- Steadies the forearm at the top of a crutch and tilts to follow it.
- Datum: centre of the tilt bolt; x toward the arm, z up along the arm.
- Crutch: a tongue 16 mm thick, rounded at 8 mm about an M5 bolt that runs across it.
- Forearm with sleeve: up to 90 mm across; it goes in from above.
- Side load: allow 100 N from the arm.
- Bare skin may touch it, and it is wiped between wearers.
- Used indoors; two to a set, 200 a year.

A ring with a forked root would need a mould with side cores, which 200 a year do not justify. Powder-printed PA12 gives it in one piece, tough enough to flex.

The ring is 102 mm inside, 12 mm more than the largest forearm, with a 7 mm wall and 40 mm of height to spread the push. A 24 mm gap at the front lets it give a little when the arm presses outward. But it leaves one half of the ring to carry the 100 N alone. With a 3 mm wall that would be 5.1 N m where that half meets the root, or 85 MPa in a section of 40 x 3 mm, and PA12 breaks at about 48 MPa. The 7 mm wall takes 5.3 N m there at some 17 MPa, and the ring gives about 5 mm.

Its centre lies 76 mm from the bolt, so the ring, 116 mm outside, stays 18 mm clear of it. Two ears, 4.8 mm thick and 16.4 mm apart, straddle the tongue with 0.2 mm a side. The 100 N makes 7.6 N m at the bolt, or about 360 N in each ear: some 7 MPa beside the 5.2 mm hole.

Square edges would dig into bare skin, so the rims are rounded to 2 mm and the gap's upright edges to 3 mm. Raw printed PA12 is rough and takes up sweat, so the cuff is vapour-smoothed after printing, which seals it for wiping.

CAD program (FreeCAD, mm):

```python
"""Arm cuff, of powder-printed PA12, vapour-smoothed."""

import math
import FreeCAD as App
import Part
from FreeCAD import Vector

X, Y, Z = Vector(1, 0, 0), Vector(0, 1, 0), Vector(0, 0, 1)
ARM_CUFF = (116, 7, 40)  # outside, wall and height
ARM_CUFF_REACH = 76


def tangent_point(r, u, v, side):
    """The angle and place (x, z) where a line from (u, v) touches a circle round the origin."""
    a = math.atan2(v, u) + side * math.acos(r / math.hypot(u, v))
    return r * math.cos(a), r * math.sin(a)


CUFF_EAR_Y = (8.2, 13)

(d, t, h), (inner, outer) = ARM_CUFF, CUFF_EAR_Y

cuff = Part.makeCylinder(d / 2, h, Vector(ARM_CUFF_REACH, 0, -h / 2))

# the ears' profile, round the pivot and tangent to it
x0, z0 = tangent_point(8, 28, -10, -1)
x1, z1 = tangent_point(8, 28, h / 2 - 2, 1)
low, high = Vector(x0, -outer, z0), Vector(x1, -outer, z1)
corner_low, corner_high = Vector(28, -outer, -10), Vector(28, -outer, h / 2 - 2)
profile = Part.Wire([
    Part.Arc(high, Vector(-8, -outer, 0), low).toShape(),
    Part.LineSegment(low, corner_low).toShape(),
    Part.LineSegment(corner_low, corner_high).toShape(),
    Part.LineSegment(corner_high, high).toShape(),
])
ears = Part.Face(profile).extrude(Y * (2 * outer))
cuff = cuff.fuse(ears).removeSplitter()

cuff = cuff.cut(Part.makeBox(22, 2 * inner, 2 * h, Vector(-10, -inner, -h)))
cuff = cuff.cut(Part.makeCylinder(d / 2 - t, h, Vector(ARM_CUFF_REACH, 0, -h / 2)))
cuff = cuff.cut(Part.makeBox(2 * d - ARM_CUFF_REACH, 24, h, Vector(ARM_CUFF_REACH, -12, -h / 2)))
cuff = cuff.removeSplitter()

upright = [e for e in cuff.Edges if e.CenterOfMass.x > ARM_CUFF_REACH and abs(e.CenterOfMass.z) < 0.01]
cuff = cuff.makeFillet(3, upright)  # the gap's upright edges
rims = [e for e in cuff.Edges if abs(abs(e.CenterOfMass.z) - h / 2) < 0.001]
cuff = cuff.makeFillet(2, rims)  # the rims, for bare skin

cuff = cuff.cut(Part.makeCylinder(5.2 / 2, 2 * outer, Vector(0, -outer, 0), Y))

result = cuff
Part.show(result)
```
